A wide rear wing for a toy truck's tipping cab. Children will use it as the handle. All sizes are in mm from the hinge pin's axis and the middle plane.

- Cab's rear wall: 5.4 ahead of the pin at 6.8 above it, leaning forward 2°. The roof is 36 above, and the wing must stand clear over it.
- Cab's shoulders: a slope on each side, falling outward at 44°. At 27.7 from the middle it climbs from 9.2 above the pin, 21.4 ahead of it, to 11.6 above at the rear wall. The cabin's sides over them keep within ±27.
- Fixing place: between the cab's floor, 6.8 above the pin, and two screw bosses whose feet are 9.2 above it, at ±12 and 12.9 ahead. The cab's rear wall is open there over ±22.15.
- The floor's hinge knuckle, of outer radius 8, is open at the top over ±12.4. Wires run in it and must be covered.
- A hood on the chest, 2.8 above the pin and reaching 12 behind it, must stop the cab at 90°.
- Tipping takes about 130 N mm at the pin.
- 60,000 a year.

Everything hangs on the 2.4 mm gap under the cab's rear bosses. A tab of that thickness, 44 wide, slides in there, and the cab's own two screws clamp it, so the wing needs no fastener.

From the tab an upright plate, 2 mm thick, rises behind the cab and sweeps back into the wing. The plate's back lies 2.8 ahead of the pin at 12 above it. When the cab has turned 90°, that face lands on the hood's rear edge, and is the stop. A quarter round between radius 6.3 and 8 at the plate's foot covers the knuckle.

Two fins, 27.7 to 29.5 from the middle, brace the plate along the cab's shoulders. Their feet are level at 11.8 above the pin, because the shoulder reaches 11.6 at the rear wall: that leaves 0.2 there, where feet at 11.3 would bite 0.3 into the cab with each fin's inner corner.

Pushed at its edge, some 50 mm above the pin, the wing sees 2.6 N. About 41 mm lower, at the plate's foot, that is roughly 3.6 MPa, so ABS is ample for tipping. Once the hood stops the cab, only the child's strength limits the push. The plate then bends most over the hood's edge, 12 above the pin, with 38 N mm for each newton at the wing's edge. Counted on the 44 that the tab holds (44 × 2²/6 = 29 mm³), that is about 1.3 MPa, and ABS yields near 40 MPa, so the plate gives way near 30 N. Whether 30 N is enough for a handle is still to be tried on the first mouldings.

End plates flare outward by 10° and make it 95 wide. It is moulded upright, with a slide from behind for the lid under the wing.

The model, in build123d:

```python
"""Spoiler, in the truck's frame: x = 0 is the middle plane, y points to the rear and z up. The hinge pin's axis lies at CAB_HINGE."""

import math
from functools import cache
from build123d import *

WALL = 1.7
RIB_DRAFT = 0.6
ROOT_R = 0.5
LINE_W = 0.7
CLEAR_D = 2.6
CAB_HINGE = (32.4, 95.2)  # y, z
CAB_REAR = 27
CAB_SEAM = 78
CAB_REAR_SEAM = 102
CAB_SCREWS = [(0, -35, CAB_SEAM), (-12, 19.5, CAB_REAR_SEAM), (12, 19.5, CAB_REAR_SEAM)]
KNUCKLE_R = 8
KNUCKLE_CHEEK = (12.4, 16.4)
SPOILER_PLATE = [(30.5, 102), (31.2, 114), (33, 124), (37.5, 131.5)]  # x, z
SPOILER_TOP = [(27.3, 102), (28.6, 131), (31, 135.6), (35, 140), (42, 146)]  # y, z
SPOILER_EDGE = [(0, 37), (15, 37.8), (33, 39.3), (47, 37.8)]  # x, y
SPOILER_HALF, SPOILER_LOW, SPOILER_RIB_X = 44.2, 132.5, 16.5
SPOILER_LINE_Y, SPOILER_LINE_Z = SPOILER_TOP[2]  # the line across the wing is a step with a level floor, which leaves no lip
END_PLATE, END_PLATE_FLARE = [(24.5, 131), (33, 131), (41, 141), (38.5, 144.6), (35, 143.4), (24.5, 134)], 10
SPOILER_TAB, SPOILER_TAB_T, SPOILER_FIN_X, SPOILER_FIN = (22, 15.5), 2.4, (27.7, 29.5), [(11, 107), (29, 107), (29, 129), (24, 120), (11, 107.6)]  # the fins' level feet clear the cab's shoulders at its rear wall


def across(axis, at):
    """The sketch plane square to an axis. Its coordinates are (y, z) for x, (x, z) for y and (x, y) for z."""
    return {"x": Plane.YZ.offset(at), "y": Plane.XZ.offset(-at), "z": Plane.XY.offset(at)}[axis]


def along(axis, length):
    return Vector(*(length * (axis == name) for name in "xyz"))


def outline(points, corner=0):
    with BuildSketch() as sketch:
        with BuildLine():
            Polyline(*points, close=True)
        make_face()
        if corner:
            fillet(sketch.vertices(), corner)
    return sketch.sketch


def span(u0, u1, v0, v1, corner=0):
    return outline([(u0, v0), (u1, v0), (u1, v1), (u0, v1)], corner)


def pad(sketch, axis, start, end, lean=0):
    """A sketch extruded along an axis; its sides lean in by the draft from start to end."""
    plane, way = across(axis, start), along(axis, end - start)
    solids = []
    for face in sketch.faces():
        solid = Solid.extrude(plane * face, way)
        if lean:
            sides = [f for f in solid.faces() if abs(f.normal_at().dot(way.normalized())) < 0.5]
            solid = solid.draft(sides, Plane(plane.origin, z_dir=way), lean)
        solids.append(solid)
    return solids[0] if len(solids) == 1 else Part(solids)


def post(at, axis, start, end, d, lean=0):
    """A round boss or hole, d across at its start."""
    plane = Plane(across(axis, start).from_local_coords(at), z_dir=along(axis, end - start))
    length = abs(end - start)
    if lean:
        return Solid.make_cone(d / 2, d / 2 - length * math.tan(math.radians(lean)), length, plane)
    return Solid.make_cylinder(d / 2, length, plane)


def brick(x0, x1, y0, y1, z0, z1):
    return Solid.make_box(abs(x1 - x0), abs(y1 - y0), abs(z1 - z0), Plane((min(x0, x1), min(y0, y1), min(z0, z1))))


def facing(point, normal):
    return Plane(point, z_dir=normal)


def slope(degrees):
    return math.tan(math.radians(degrees))


def block(walls, ends=(), inset=0, past=0, twin=True):
    """A block trimmed to facets. Walls move in by inset, open ends move out by past; twin mirrors every facet about x = 0."""
    planes = [p.offset(-inset) for p in walls] + [p.offset(past) for p in ends]
    if twin:
        planes += [Plane((-p.origin.X, p.origin.Y, p.origin.Z), z_dir=(-p.z_dir.X, p.z_dir.Y, p.z_dir.Z)) for p in planes if abs(p.z_dir.X) > 1e-9]
    with BuildPart() as body:
        Box(500, 500, 500)
        for plane in planes:
            split(bisect_by=plane, keep=Keep.BOTTOM)
    return body.part.solid()


def touches(shape, at):
    return any(solid.is_inside(at, 0.01) for solid in shape.solids())


def round_inside(piece, radius, keep=lambda c: True, longer=0):
    """Rounds the sharp inside corners of the piece in hand that are longer than a given length, and whose middle passes the test."""
    solid, sides = piece.part.solid(), {}
    for face in solid.faces():
        for edge in face.edges():
            sides.setdefault(edge, []).append(face)
    corners = []
    for edge, faces in sides.items():
        if len(faces) == 2 and edge.length > longer and keep(middle := edge @ 0.5):
            a, b = (face.normal_at(middle) for face in faces)
            if a.get_angle(b) > 40 and solid.is_inside(middle + (a - b) * 0.02):
                corners.append(edge)
    fillet(corners, radius)


def blend(piece, *ribs, radius=ROOT_R, keep=lambda c: True, longer=0):
    """Joins ribs or bosses to the piece in hand, and rounds their roots."""
    join(*ribs)
    round_inside(piece, radius, lambda c: keep(c) and any(touches(rib, c) for rib in ribs), longer)


def pair(shape):
    return [shape, shape.mirror(Plane.YZ)]


def cut(*shapes):
    add([s for shape in shapes for s in shape.solids()], mode=Mode.SUBTRACT)


def join(*shapes):
    add([s for shape in shapes for s in shape.solids()])


def common(a, b):
    return Part((a & b).solids())


def spoiler_under(drop=0):
    """All that lies under the spoiler's upper face, seen from the side."""
    (y0, z0), (y1, z1), *wing = SPOILER_TOP
    with BuildSketch() as side:
        with BuildLine():
            Spline((y1, z1), *wing)
            Polyline(wing[-1], (70, wing[-1][1]), (70, 60), (y0, 60), (y0, z0), (y1, z1))
        make_face()
    return pad(side.sketch, "x", -90, 90).moved(Pos(0, drop, -drop * 0.45))


def spoiler_end():
    return facing((SPOILER_HALF, 0, SPOILER_LOW), (1, 0, -slope(END_PLATE_FLARE)))


def end_plate():
    flare = spoiler_end()
    return common(pad(outline(END_PLATE, 0.8), "x", 40, 52), block([flare.offset(1.2), Plane(flare.offset(-0.5).origin, z_dir=-flare.z_dir)], twin=False))


def lid_ends():
    return block([facing((KNUCKLE_CHEEK[0] - 0.2, 0, CAB_REAR_SEAM), (1, 0, -slope(RIB_DRAFT)))])


def knuckle_lid():
    """The quarter round at the spoiler's foot that shuts the knuckle."""
    with BuildSketch() as lid:
        add(sector(0, 90, KNUCKLE_R - WALL, KNUCKLE_R))
        add(outline([(0, KNUCKLE_R - WALL), (0, KNUCKLE_R), (-4, KNUCKLE_R + 0.1), (-4, CAB_REAR_SEAM - CAB_HINGE[1]), (-3, KNUCKLE_R - WALL)]))
    return common(pad(Pos(*CAB_HINGE) * lid.sketch, "x", -20, 20), lid_ends())


@cache
def make_spoiler():
    with BuildPart() as spoiler:
        with BuildSketch() as face:
            with BuildLine():
                flank = Spline(*SPOILER_PLATE)
                Polyline(flank @ 1, (SPOILER_HALF + 1, SPOILER_PLATE[-1][1]), (SPOILER_HALF + 3, 150), (0, 150), (0, CAB_REAR_SEAM), flank @ 0)
            make_face()
            mirror(about=Plane.YZ)
        with BuildSketch() as top:
            with BuildLine():
                edge = Spline(*((-x, y) for x, y in SPOILER_EDGE[:0:-1]), *SPOILER_EDGE)
                Polyline(edge @ 1, (SPOILER_EDGE[-1][0], 0), (-SPOILER_EDGE[-1][0], 0), edge @ 0)
            make_face()
        join(spoiler_under() - spoiler_under(2))
        join(*pair(common(brick(SPOILER_RIB_X - 0.9, SPOILER_RIB_X + 0.9, SPOILER_TOP[1][0] + 0.05, 45, SPOILER_TOP[1][1], 150), spoiler_under(-1.2) - spoiler_under(1))))
        cut(*(brick(x0, x1, SPOILER_TOP[1][0], SPOILER_LINE_Y + LINE_W, SPOILER_LINE_Z, 140) for x0, x1 in ((-50, -SPOILER_RIB_X - 1.5), (1.5 - SPOILER_RIB_X, SPOILER_RIB_X - 1.5), (SPOILER_RIB_X + 1.5, 50))))
        add(pad(face.sketch, "y", 20, 50), mode=Mode.INTERSECT)
        add(pad(top.sketch, "z", 90, 150), mode=Mode.INTERSECT)
        add(block([spoiler_end()], inset=-0.5), mode=Mode.INTERSECT)
        join(*pair(end_plate() - spoiler_under(2.4)))
        # fins along the cab's shoulders, and the tab that the cab's rear screws clamp
        fin = block([facing((x, 0, SPOILER_FIN[0][1]), (side, 0, slope(RIB_DRAFT))) for x, side in zip(SPOILER_FIN_X, (-1, 1))], twin=False)
        join(*pair(common(pad(outline(SPOILER_FIN), "x", 25, 32), fin)))
        half, front = SPOILER_TAB
        blend(spoiler, pad(span(-half, half, front, CAB_REAR + 1.5), "z", CAB_REAR_SEAM, CAB_REAR_SEAM + SPOILER_TAB_T), longer=half)
        join(knuckle_lid())
        cut(*(post((x, y), "z", z - 1, z + 3, CLEAR_D) for x, y, z in CAB_SCREWS[1:]))
    return spoiler.part


def sector(start, end, r0, r1):
    """Part of a ring between two angles."""
    with BuildSketch() as sketch:
        Circle(r1)
        if r0:
            Circle(r0, mode=Mode.SUBTRACT)
        fan = [(2 * r1 * math.cos(a), 2 * r1 * math.sin(a)) for a in (math.radians(start + (end - start) * k / 4) for k in range(5))]
        add(outline([(0, 0), *fan]), mode=Mode.INTERSECT)
    return sketch.sketch


result = make_spoiler()
```
